We need the middle shell of a small steering servo. It takes about 2.7 W from the motor to the air. Datum: centre of its lower face, y toward the lead, z up, mm.

- Covers: 20 x 40.2, corners R1, meeting it at z 0 and 18.
- Motor: 17 diameter, axis y -9.5, z -0.6 to 16.8.
- Gear deck: plate 17.8 x 38, R1.6, underside z 16.8, from above.
- Sensor: y 10.3, 17 wide, down to z 9.8.
- Board: 17.2 x 15.9 x 0.8, y -0.3 to 15.6, pushed up by the lower cover at x ±8, y 4; it must stand 0.05 proud.
- Lower cover's pegs: 1.2 x 0.9, 0.8 high, at (±4.4, ±18.2).
- Four 1.6 screws pass through at (±7.25, ±17.35).
- Two M1.6 screws from above at (±8, 4), tips at z 14.1.
- Grommet: 1.3 between flanges, over the lead-end wall.

20,000 a year.

The motor needs a close metal seat over its whole length, so I use an aluminium 6063-T6 extrusion, sawn, milled at both ends, bored and anodised. An extruded bore of this size can be 0.2 mm out, which would jam the can or leave it loose, so the die makes the seat 16.5 mm and it is bored to 17.1 mm, +0.03/0 after anodising. It then stays 0.05 to 0.065 mm from the can all the way down. A die casting would need the same boring, and conducts heat about half as well.

Everything that runs full length belongs to the section: seat, electronics bay, screw channels and two side bosses. The channels are 1.8 mm with a 1.2 mm slit, because a closed bore that small would need its own mandrel in the die. Walls are 1.3 mm, which also suits the grommet.

Milling adds the rest. The upper rebate, 18 x 38.3 and 1.2 deep, leaves the moulded deck 0.1 mm at each side and 0.15 at each end. The lower one is 0.75 deep, so the 0.8 mm board stands 0.05 proud and can be clamped. Below the upper rebate the side bosses are drilled 5 mm deep and tapped M1.6 for 3.8 mm, beyond the screws' tips.

The model, in FreeCAD:

```python
"""Middle case."""

import math
import FreeCAD as App
import Part
from FreeCAD import Vector

WIDTH, LENGTH, CORNER = 20, 40.2, 1
BASE_H, CASE_H = 4, 18
LOOSE = 0.15  # a side, at the deck's ends and round the board
STAGE_1 = (0.3, 10, 50, 0.4, 1, 0.06)
STAGE_4 = (0.4, 14, 40, 0.3, 4.5, 0.025)


def centres(stage):
    return stage[0] * (stage[1] + stage[2]) / 2


OUTPUT_Y = 10.3
CENTRE_Y = OUTPUT_Y - centres(STAGE_4)
MOTOR_Y = CENTRE_Y - centres(STAGE_1)
DECK_W = 17.8
DECK_L = 38
DECK_CORNER = 1.6
DECK_UNDER = -1.2
DECK_IN_CASE = (0.1, LOOSE)
SMALL_LEAD_IN = 0.15
TOP_SCREW_X = 8
TOP_SCREW_Y = 4
TOP_SCREW = (1.6, 18, 2.8, 0.85)
CASE_SCREW_X = 7.25
CASE_SCREW_Y = 17.35
CASE_SCREW_CLEAR = 1.8
TOP_SCREW_CORE = 1.25
TOP_TAPPED = 5
TOP_DRILLED = 6.2
CASE_SCREWS = [(sx * CASE_SCREW_X, sy * CASE_SCREW_Y) for sy in (-1, 1) for sx in (-1, 1)]
TOP_SCREWS = [(sx * TOP_SCREW_X, TOP_SCREW_Y) for sx in (-1, 1)]
CASE_WALL, CHANNEL_BOSS_R, CHANNEL_SLIT, SIDE_BOSS_R, PROFILE_R = 1.3, 2.1, 1.2, 2, 0.5
MOTOR_SEAT = 17.1
BOARD_W, BOARD_Y0, BOARD_Y1, BOARD_T, BOARD_CORNER = 17.2, -0.3, 15.6, 0.8, 1
BOARD_NIP = 0.05  # it stands so far out of its rebate in the middle case, and the bottom cover clamps it
BOARD_Z = BASE_H - BOARD_NIP
BOARD_TOP = BOARD_Z + BOARD_T


def rounded_rectangle(width, length, radius, centre=Vector(0, 0, 0)):
    arcs = []
    for i, (sx, sy) in enumerate([(1, 1), (-1, 1), (-1, -1), (1, -1)]):
        c = centre + Vector(sx * (width / 2 - radius), sy * (length / 2 - radius), 0)
        angles = [math.radians(90 * i + a) for a in (0, 45, 90)]
        arcs.append(Part.Arc(*[c + Vector(radius * math.cos(a), radius * math.sin(a), 0) for a in angles]))
    edges = []
    for i, arc in enumerate(arcs):
        edges.append(arc.toShape())
        edges.append(Part.LineSegment(arc.EndPoint, arcs[(i + 1) % 4].StartPoint).toShape())
    return Part.Wire(edges)


def prism(wire, height):
    return Part.Face(wire).extrude(Vector(0, 0, height))


def deck_outline(side=0, end=0, z=0):
    """The deck's edge, which the upper rebate follows."""
    return rounded_rectangle(DECK_W + 2 * side, DECK_L + 2 * end, DECK_CORNER + side, Vector(0, 0, z))


def board_outline(grow=0, z=0):
    return rounded_rectangle(BOARD_W + 2 * grow, BOARD_Y1 - BOARD_Y0 + 2 * grow, BOARD_CORNER + grow,
                             Vector(0, (BOARD_Y0 + BOARD_Y1) / 2, z))


def side_slots(width):
    """A slot at each top screw, open to that side."""
    slots = []
    r = width / 2
    for x, y in TOP_SCREWS:
        outside = x + math.copysign(width, x)
        end = Part.Arc(Vector(x, y + r, 0), Vector(x - math.copysign(r, x), y, 0), Vector(x, y - r, 0))
        sides = Part.makePolygon([Vector(x, y - r, 0), Vector(outside, y - r, 0),
                                  Vector(outside, y + r, 0), Vector(x, y + r, 0)])
        slots.append(Part.Wire([end.toShape()] + sides.Edges))
    return slots


def case_profile():
    """The extruded section: motor seat (drawn as bored), electronics bay, four open screw channels and two bosses"""
    inner_w, inner_l = WIDTH - 2 * CASE_WALL, LENGTH - 2 * CASE_WALL
    bay = Part.makeBox(inner_w, inner_l / 2 - MOTOR_Y, CASE_H, Vector(-inner_w / 2, MOTOR_Y, 0))
    bay = bay.cut(Part.makeCylinder(MOTOR_SEAT / 2 + CASE_WALL, CASE_H, Vector(0, MOTOR_Y, 0)))
    for slot in side_slots(2 * SIDE_BOSS_R):
        bay = bay.cut(prism(slot, CASE_H))
    for sx in (-1, 1):
        corner = Vector(sx * (CASE_SCREW_X + CHANNEL_BOSS_R), CASE_SCREW_Y + CHANNEL_BOSS_R, 0)
        boss = rounded_rectangle(4 * CHANNEL_BOSS_R, 4 * CHANNEL_BOSS_R, CHANNEL_BOSS_R, corner)
        bay = bay.cut(prism(boss, CASE_H))
    upright = [e for e in bay.Edges if e.BoundBox.ZLength > CASE_H - 0.01]
    bay = bay.makeFillet(PROFILE_R, [e for e in upright if abs(e.CenterOfMass.x) > inner_w / 2 - 0.01
                                     or e.CenterOfMass.y > inner_l / 2 - 0.01])

    profile = prism(rounded_rectangle(WIDTH, LENGTH, CORNER), CASE_H)
    profile = profile.cut(bay)
    profile = profile.cut(Part.makeCylinder(MOTOR_SEAT / 2, CASE_H, Vector(0, MOTOR_Y, 0)))
    end_bay = rounded_rectangle(2 * (CASE_SCREW_X - CHANNEL_BOSS_R), 5, PROFILE_R, Vector(0, -inner_l / 2 + 5 / 2, 0))
    profile = profile.cut(prism(end_bay, CASE_H))
    for x, y in CASE_SCREWS:
        toward_middle = 90 - math.copysign(90, -x) + math.copysign(45 if y > 0 else 25, x * y)
        hole = Part.makeCylinder(CASE_SCREW_CLEAR / 2, CASE_H)
        slit = Part.makeBox(CHANNEL_BOSS_R + 1, CHANNEL_SLIT, CASE_H, Vector(0, -CHANNEL_SLIT / 2, 0))
        for tool in (hole, slit):
            tool.rotate(Vector(0, 0, 0), Vector(0, 0, 1), toward_middle)
            tool.translate(Vector(x, y, 0))
            profile = profile.cut(tool)
    return profile.removeSplitter()


case = case_profile()
# rebate for the deck, which lies on all six bosses and the motor's seat
case = case.cut(prism(deck_outline(*DECK_IN_CASE, z=CASE_H), DECK_UNDER))
# rebate for the board, with a lead-in
case = case.cut(prism(board_outline(LOOSE), BOARD_TOP - BASE_H))
lead_in = Part.makeLoft([board_outline(LOOSE + SMALL_LEAD_IN), board_outline(LOOSE, SMALL_LEAD_IN)], True, True)
case = case.cut(lead_in)
for x, y in TOP_SCREWS:
    case = case.cut(Part.makeCylinder(TOP_SCREW[0] / 2, TOP_TAPPED, Vector(x, y, CASE_H - TOP_TAPPED)))
    case = case.cut(Part.makeCylinder(TOP_SCREW_CORE / 2, TOP_DRILLED, Vector(x, y, CASE_H - TOP_DRILLED)))

result = case.removeSplitter()
Part.show(result)
```
